The round cast base of a floor-standing robot is open underneath, and this part closes it so that dust and splashes stay away from the cables inside. It sits in a recess 291 mm across and 10 mm deep, measured up from the floor face, over an opening of about 281 mm. Four M6 threads lie on a 272 mm circle at 45°, 135°, 225° and 315°, in bosses that reach about 15 mm into the opening, level with the recess's floor. Nothing may stand below the floor face, screw heads included; the only load is the part's own weight and perhaps 20 N of sagging cable, and 1,000 are needed a year.

This is a cover with almost no load, so a flat disc is enough. It is laser-cut from 3.04 mm S235 and painted against splashes. The screws are 192 mm apart, so a bead of flange sealant on the recess's floor closes the joint between them. At each boss it passes inside the screw hole, where about 7 mm of face is left, so that nothing creeps in past the screws either.

The disc is 290 mm across, which leaves 0.5 mm all round in the recess and laps the 281 mm opening by about 4.5 mm. Four 6.6 mm holes on the 272 mm circle pass the M6 screws, with 5.7 mm of metal left outside each hole.

The thickness follows from the recess. A cap screw's head is 6 mm high, so plate and head take 3.04 + 6 = 9.04 mm of the 10 mm, and the heads stay about 1 mm above the floor. A 4.76 mm sheet would push them 0.76 mm out. The plate weighs about 1.6 kg, which four M6 screws carry easily.

The model, in FreeCAD:

```python
"""Bottom plate. Its underside is z = 0, which lies 6.96 above the base's floor face."""

import math
import FreeCAD as App
import Part
from FreeCAD import Vector

CLEAR = {3: 3.4, 4: 4.5, 5: 5.5, 6: 6.6, 8: 9, 10: 11}
PLATE = 3.04


def polar(radius, angle):
    return Vector(radius * math.cos(math.radians(angle)), radius * math.sin(math.radians(angle)), 0)


def ring(circle, count):
    return [polar(circle / 2, (k + 0.5) * 360 / count) for k in range(count)]


def disc(d, at=Vector(0, 0, 0)):
    return Part.Face(Part.Wire(Part.makeCircle(d / 2, at)))


BOTTOM_D = 290
BOTTOM_BOLTS = (272, 4)  # circle, count


def pierced(outline, *holes):
    """An outline less groups of holes, each (diameter, points)."""
    return outline.cut([disc(d, p) for d, points in holes for p in points]).Faces[0]


def bottom_plate_outline():
    return pierced(disc(BOTTOM_D), (CLEAR[6], ring(*BOTTOM_BOLTS)))


outline = bottom_plate_outline()
thickness = PLATE

result = outline.extrude(Vector(0, 0, thickness))
Part.show(result)
```
